Inside the cold head of our cryopump a hollow piston shuttles helium between a room-temperature end above and a 77 K end below. The gas passes through bronze gauze inside it.

Heights from its lower face, at the bottom of a 13 mm stroke:

- 0 to 24: copper bore, 38.3 mm, to be swept by the cold gas. Above: steel bore, 38 mm.
- 0 to 18: a 29.9 mm plug with a ring-shaped gas gallery at 13.
- 18 to 106: gauze discs, 30.1 mm.
- 6.5: solid cross pin, 4 × 35, held tight; it carries a second piston.
- 115: middle of the seal, two rings 1.5 wide and 1.3 thick on an O-ring of 2 mm cord.
- 122: a drive cap rests here. Its socket is 28 mm, 20.5 deep, and opens upward through 20.2 mm. It pulls with up to 570 N on a 4 × 35 spring pin at 131.

It runs dry at 2.4 cycles a second and is drawn out upward for service. 300 a year.

A metal piston would carry heat straight down to the cold end, so this one is turned from 40 mm phenolic laminate rod.

The body is 37.8 mm, which leaves 0.25 mm round it in the copper. Six 2.5 mm side holes at the plug's gallery feed cold gas into that gap for nearly the whole stroke.

The gauze sits in a 30 mm bore behind a 3.9 mm wall. It stops against a ledge, above which a 24 mm recess, 2 mm deep, spreads the incoming gas over the discs.

The seal groove is 3.15 mm wide with a 32.4 mm floor. Behind the rings this leaves 1.5 mm, which squeezes the 2 mm cord by 25%. It lies above the gauze, where the body is thick.

A 27.8 mm head enters the cap. Its 8.5 mm gas bore leaves 9.65 mm of wall each side, so the spring pin bears with 570 / (2 × 9.65 × 4) = 7.4 MPa. The top of the bore is tapped M10 for a puller. The lower pin is pressed into 3.98 mm holes.

The part in build123d (millimetres):

```python
"""First displacer."""

from build123d import *

BORE_1 = 38
BODY_1_L, HEAD_1_D, HEAD_1_L, BED_1_D, BED_1_L, PLUG_1_L = 122, 28, 20, 30, 88, 18
CAP_PIN = 4
CAP_PIN_AT = 9
LINK_PIN = 4
LINK_PIN_AT = 6.5
RING_T = 1.3
RING_GROOVE = 3.15
EXPANDER_H = 1.5
PLUG_1_HOLE = 2.5
OUTLET_1_AT = 13
PULLER, PULLER_PITCH, PULLER_L = 10, 1.5, 7  # thread for drawing the displacers out
SEAL_1_AT = 115
CENTRE = [(0, 0)]
OUTLETS = (30, 90, 150)  # cross holes lead the gas into the gap between displacer and station


def steps(z, *rows):
    """Corners (diameter, z) of a turned outline that starts at z. A row: diameter, z of its end, chamfer at its start, at its end."""
    corners = []
    for d, end, *chamfers in rows:
        first, last = chamfers or (0, 0)
        corners += [(d - 2 * first, z)] * bool(first) + [(d, z + abs(first)), (d, end - abs(last))] + [(d - 2 * last, end)] * bool(last)
        z = end
    return corners


PISTON_D, PISTON_ROOT = BORE_1 - 0.2, BORE_1 - 2 * (RING_T + EXPANDER_H)
DISPLACER_1 = {"outside": steps(0, (PISTON_D, BODY_1_L, 0.5, 0), (HEAD_1_D - 0.2, BODY_1_L + HEAD_1_L, 0, 0.5)),
               "inside": steps(0, (BED_1_D, PLUG_1_L + BED_1_L), (BED_1_D - 6, PLUG_1_L + BED_1_L + 2), (PULLER - PULLER_PITCH, BODY_1_L + HEAD_1_L)),
               "grooves": [(PISTON_ROOT, SEAL_1_AT, RING_GROOVE)]}
DOWN = (Align.CENTER, Align.CENTER, Align.MAX)


def turned(outside, inside, grooves=(), recesses=()):
    with BuildPart() as piece:
        with BuildSketch(Plane.XZ):
            Polygon(*[(d / 2, z) for d, z in outside + inside[::-1]], align=None)
            for cuts, side in ((grooves, Align.MIN), (recesses, Align.MAX)):
                for d, z, width in cuts:
                    with Locations((d / 2, z)):
                        Rectangle(d / 2, width, align=(side, Align.CENTER), mode=Mode.SUBTRACT)
        revolve(axis=Axis.Z)
    return piece.part


def holes(plane, places, d, depth):
    """Holes into the piece in hand, from a plane that looks out of it."""
    with Locations(*[plane.location * Pos(*place) for place in places]):
        Cylinder(d / 2, depth, align=DOWN, mode=Mode.SUBTRACT)


def level(z):
    return Plane.XY.offset(z)


def side(x, z):
    return Plane((x, 0, z), z_dir=(x, 0, 0))


def outlets(z, d):
    with Locations(*[Rot(0, 0, angle) * Location((0, 0, z), (0, 90, 0)) for angle in OUTLETS]):
        Cylinder(d / 2, BORE_1, mode=Mode.SUBTRACT)


with BuildPart() as displacer:
    add(turned(**DISPLACER_1))
    holes(level(BODY_1_L + HEAD_1_L), CENTRE, PULLER, PULLER_L)
    holes(side(BORE_1 / 2, LINK_PIN_AT), CENTRE, LINK_PIN - 0.02, BORE_1)
    holes(side(BORE_1 / 2, BODY_1_L + CAP_PIN_AT), CENTRE, CAP_PIN, BORE_1)
    outlets(OUTLET_1_AT, PLUG_1_HOLE)

result = displacer.part
```
